- Closes one side of the sliding foot box on a patient table, and covers the gap beside the table's deck.
- Datum: x from the box's head-side face towards the feet, z from the deck's top.
- A steel cross beam, 80 mm wide and 40 mm high, ends against this part at x = 66, z = 153 (its middle). It is the only support.
- A bent cover meets the part's edge. Its outside runs from x = 0 to 180 and up to z = 175, with 25 mm corner radii. Its skirts stop 4 mm above the deck.
- The deck's side lies 2 mm inboard of the part and slides past it by 200 mm. Screw heads on it stand 2.75 mm proud, with their upper edges at z = −95.
- With the box fully out, the deck ends at x = 54. Beyond it the box's own floor, level with the ends of the cover's skirts, shuts the box from below.
- A bumper strip, 162 x 34 mm, is glued outside, centred at x = 89, z = −17.
- Takes knocks from beds and feet.
- 300 a year.

Because its only support is a steel beam, welding is the simplest joint, and that makes this a steel plate too. I laser cut it from 2 mm S235, flat, with no holes and no bends. It is powder coated together with the beam.

Its upper outline follows the cover: 180 mm long with 25 mm corners, so the two edges finish flush. The lower edge is my choice. It has to reach below the bumper strip, which ends at z = −34, and stay above the screw heads at z = −95, because they stand further out than the 2 mm gap and would catch. I stop at z = −69, which leaves 26 mm over the heads and gives a total height of 244 mm.

The overlap with the deck's side also closes the cover's 4 mm gap to view and to fingers from the side, wherever the deck lies under the box. With the box fully out, the last 126 mm of the plate hang past the deck's end, and fingers can reach round the lower edge; there the box's floor shuts the opening, not this part. The same 25 mm radius at the lower corners leaves no pointed corner at shin height. The laser leaves the edges themselves square, so they must be rounded to about 0.5 mm before coating.

The model, in CadQuery:

```python
"""Foot box cheek, drawn flat: x here is the brief's x + 120, y is the brief's z + 75, and z is the thickness."""

import cadquery as cq

SHEET = 2
BOX_X = (120, 300)
BOX_Z = (6, 250)
BOX_R = 25

result = (
    cq.Workplane("XY", origin=(BOX_X[0], BOX_Z[0], 0))
    .box(BOX_X[1] - BOX_X[0], BOX_Z[1] - BOX_Z[0], SHEET, centered=False)
    .edges("|Z")
    .fillet(BOX_R)
)
```
